- 2,000 a year are needed, for idler rollers in packing machines and light conveyors.
- This part is the running surface: belts, film and cartons drive the roller by friction on it, and it must not mark them.
- Inside it is a rigid aluminium tube, 32 mm outside and 400 mm long. Measured from one end of the tube, the part runs from 0 to 400 mm, flush at both ends.
- The belt line sets the running diameter at 40 mm.
- It carries 300 N radially, spread or at the middle, and 50 N sideways either way, at up to 2 m/s.
- It must neither slip nor walk along the tube, and its edges must not lift.
- Surface run-out of the finished roller: 0.1 mm at most, turning on its bearings.
- Conditions: 5 to 60 °C, carton dust, wiping with mild soap.

With both diameters given, the wall is an even 4 mm. What remains open is the material, its hold on the tube and the edges.

Polyurethane of 90 Shore A should resist carton edges and still yield enough not to mark film. It is poured round the blasted and primed tube and bonds over π × 32 × 400 = 40,200 mm². The 50 N side push is then only about 0.001 MPa of shear, so the bore stays plain, without ribs or keys.

A poured surface is not true enough for the run-out limit. The part is therefore cast about 1 mm oversize per side and turned to 40 mm after curing. The ends are cut together with the tube, which makes them flush.

Each outer edge has a 0.5 mm chamfer, because a sharp elastomer edge tears and lifts. That leaves 399 mm at full diameter.

The part in CadQuery (millimetres):

```python
"""Cover. The tread, cast and turned on the aluminium tube (the core); their ends are faced together.

The origin is on the axis at mid-length: the ends, 0 and 400 mm in the brief, are at Z = -200 and +200.
"""

import cadquery as cq

ROLLER_D = 40
LENGTH = 400
COVER_CHAMFER = 0.5
CORE_D = 32

cover = (
    cq.Workplane("XY")
    .circle(ROLLER_D / 2)
    .extrude(LENGTH / 2, both=True)
    .faces("<Z or >Z")
    .edges()
    .chamfer(COVER_CHAMFER)
    .cut(cq.Workplane("XY").circle(CORE_D / 2).extrude(LENGTH, both=True))
)

result = cover
```
